Between a mower's camera pod and the cover under it, water must not reach four screws and a cable, even under a hose. Both faces are flat and at least 56 mm wide from 5 to 94 mm behind the pod's front edge; the M4 screws stand 16 mm either side of the middle at 25 and 64 mm, each inside a pad, 9 mm wide and 10 long, that holds the faces 1.3 mm apart, and the cable passes a hole 10 mm wide and 11 long in the middle at 81 mm. The mouldings are light, so the seal has to close with little force; 30,000 a year.

Light mouldings call for something soft, so I cut this from closed-cell EPDM sponge. Sheet of 2 mm closes to the 1.3 mm gap, a squeeze of 35%, which takes up unevenness in both faces. The pads set that gap, so tightening the screws harder changes nothing.

One piece seals all five openings. It measures 54 x 79 mm with 4 mm corners, and lies inside both faces. All five holes are 11.4 mm: that clears the pads by 1.2 mm at either side and by little lengthways, where the soft sponge gives way, and it clears the sides of the cable's hole by 0.7 mm. At least 5.3 mm of sponge remains between any hole and the outer edge, so each opening has its own unbroken ring.

A steel-rule die cuts outline and holes in one stroke.

CAD program (build123d, mm):

```python
"""Pod gasket."""

import math
from build123d import *

POD_SCREWS = [(x, z) for x in (-16, 16) for z in (25, 64)]
POD_PORT = 81
POD_GASKET, POD_GASKET_HOLE, POD_GASKET_T = (-27, 27, 13, 92, 4), 11.4, 2


def outline(corners, inset=0.0):
    """A closed wire through corners (x, y, radius), its sides moved in by inset."""
    points = [Vector(c[0], c[1]) for c in corners]
    ahead = lambda row: zip(row, row[1:] + row[:1])
    hand = math.copysign(1, sum(a.cross(b).Z for a, b in ahead(points)))
    ways = [(b - a).normalized() for a, b in ahead(points)]
    inward = [Vector(-w.Y, w.X) * hand for w in ways]
    points = [p + (inward[k - 1] + inward[k]) * (inset / (1 + inward[k - 1].dot(inward[k]))) for k, p in enumerate(points)]
    sides, ends, edges = [(b - a).length for a, b in ahead(points)], [], []
    for k, (p, corner) in enumerate(zip(points, corners)):
        reach = 0
        if len(corner) > 2 and corner[2]:
            radius = max(corner[2] - inset * math.copysign(1, ways[k - 1].cross(ways[k]).Z * hand), 0.4)
            reach = min(radius * math.tan(math.radians(ways[k - 1].get_angle(ways[k])) / 2), 0.48 * sides[k - 1], 0.48 * sides[k])
        ends.append((p - ways[k - 1] * reach, p + ways[k] * reach))
    for k, ((a, b), (c, _)) in enumerate(ahead(ends)):
        if (b - a).length:
            edges.append(Edge.make_tangent_arc(a, ways[k - 1], b))
        edges.append(Edge.make_line(b, c))
    return Wire(edges)


def span(x0, x1, y0, y1, r=0):
    return [(x0, y0, r), (x1, y0, r), (x1, y1, r), (x0, y1, r)]


def sketch(corners, z=0, inset=0, on=Plane.XY):
    return on.offset(z) * Face(outline(corners, inset))


with BuildPart() as gasket:
    extrude(sketch(span(*POD_GASKET)), POD_GASKET_T, dir=(0, 0, 1))
    with Locations([*POD_SCREWS, (0, POD_PORT)]):
        Hole(POD_GASKET_HOLE / 2)

result = gasket.part
```
